A foam generator's fan has four equal blades and moves about 3.1 m³/s of wet air at 2,000 rpm, taking 6 N m in all. Each blade stands in a hub slot 4.2 mm wide, whose floor is 42 mm from the axis and 78 mm long, and which is tilted 25 degrees to the plane of rotation; the hub's rim is at 55 mm. The duct round the fan has an inner radius of 282 mm, and a guard crosses it 57 mm upstream of the hub's middle. With 40 generators a year, 160 blades are needed.

Air passes the duct at about 12.8 m/s, while the blade at 190 mm radius moves at 40 m/s, so it meets the air at about 18 degrees. The slot's 25 degrees gives a moderate angle of attack there. A flat sheet would turn the air less, so I bend the last 42 mm down by 15 degrees as camber.

I laser-cut the blade from 4 mm 5052-H32, which fits the slot, bends without cracking and welds. The root is 52 mm wide. The blade weighs 0.28 kg with its centre 173 mm out, so it pulls with 0.28 x 209² x 0.173 = 2.1 kN, or 10 MPa in the root.

It reaches full width 120 mm from the axis. The bend line passes 6 mm beside the root, so the bend never runs into it. The tip is cut straight at 270 mm; its corners reach 277 mm and clear the duct by 5 mm.

The model, in CadQuery:

```python
"""Fan blade."""

import math
import cadquery as cq

BLADE_T = 4
BLADE_R = 6
BLADE_ROOT = 42
BLADE_TIP = 270


def polar(r, degrees):
    return r * math.cos(math.radians(degrees)), r * math.sin(math.radians(degrees))


BLADE_LINE, BLADE_FLARE, BLADE_TANG = [(-65, 0), (32, 0), (32 + polar(42, -15)[0], polar(42, -15)[1])], 120, 26
BLADE_STEM = [(-BLADE_TANG, BLADE_ROOT), (BLADE_TANG, BLADE_ROOT), (BLADE_TANG, BLADE_FLARE), (BLADE_LINE[0][0], BLADE_FLARE), (-BLADE_TANG, BLADE_ROOT + 22)]


def make_fan_blade():
    (left, _), (bend, _), (edge_x, edge_z) = BLADE_LINE
    lift_x, lift_z = polar(BLADE_T, 75)
    bend_top = bend + BLADE_T * math.tan(math.radians(7.5))
    middle = (BLADE_FLARE + BLADE_TIP) / 2

    # The section of a bent sheet: one face follows the line, and the metal lies to its left.
    blade = (
        cq.Workplane("XZ", origin=(0, BLADE_FLARE, 0))
        .polyline(BLADE_LINE + [(edge_x + lift_x, edge_z + lift_z), (bend_top, BLADE_T), (left, BLADE_T)])
        .close()
        .extrude(-(BLADE_TIP - BLADE_FLARE))
        .edges(cq.selectors.NearestToPointSelector((bend, middle, 0)))
        .fillet(BLADE_R)
        .edges(cq.selectors.NearestToPointSelector((bend_top, middle, BLADE_T)))
        .fillet(BLADE_R + BLADE_T)
    )
    stem = (
        cq.Workplane("XY")
        .polyline(BLADE_STEM)
        .close()
        .extrude(BLADE_T)
        .edges(cq.selectors.NearestToPointSelector((-BLADE_TANG, BLADE_ROOT + 22, BLADE_T / 2)))
        .fillet(15)
    )
    return blade.union(stem)


result = make_fan_blade()
```
